- Gives a caster's screwed stem a lasting thread in the plastic foot of a walker.
- Datum: the underside of the foot's ABS plug. The plug is 22 mm thick, with a 14 mm bore right through, chamfered 0.5 mm at the top.
- From below comes the stem, M10 × 1.5 and 25 mm long. It first passes a lock washer 1.8 mm thick and 27 mm across, which must lie against the plug's underside.
- Over the plug there is an open pipe bore of 40.9 mm. This part can go in from that side before the foot is fitted.
- The stem is tightened with a spanner, and casters get changed.
- A stopped wheel puts 600 N sideways at the floor, 65 mm below the datum, which tries to lever the stem out.
- Eight a year.

A thread cut in the ABS itself would wear with each caster change, so the thread is in brass. C360 turns and taps cleanly, and one lathe job makes the whole part.

The pull is downward, so the flange goes on top: 22 mm across and 3 mm thick, it bears on about 200 mm² of the plug. The stem clamps the washer on the insert's end, so the plug is held between flange and washer, and the joint doesn't hang on the press fit.

The knurled body is 14.08 mm across in a 14 mm bore, which stops it turning under the spanner. It is 22 mm long and ends level with the plug's underside, so the washer can clamp there.

The M10 thread runs the full 25 mm. After the washer 23.2 mm of stem is left, which lies wholly within the thread. A 0.5 mm chamfer starts the body into the bore.

CAD program (OpenSCAD, mm):

```openscad
// Insert. Knurled, tapped M10 for the caster's stem. The stem clamps the lock washer on its end, and the plug lies between that and the flange.

$fn = 96;

SOCKET_DEPTH = 19;
PLUG_FLANGE = 3;
PLUG_H = PLUG_FLANGE + SOCKET_DEPTH;
INSERT_D = 14.08;
INSERT_L = PLUG_H;
INSERT_FLANGE_D = 22;
INSERT_FLANGE = 3;
CHAMFER = 0.5;
STEM_D = 10;

module insert() {
    rotate_extrude()
        polygon([
            [STEM_D / 2, 0],
            [INSERT_D / 2 - CHAMFER, 0],
            [INSERT_D / 2, CHAMFER],
            [INSERT_D / 2, INSERT_L],
            [INSERT_FLANGE_D / 2, INSERT_L],
            [INSERT_FLANGE_D / 2, INSERT_L + INSERT_FLANGE],
            [STEM_D / 2, INSERT_L + INSERT_FLANGE]
        ]);
}

insert();
```
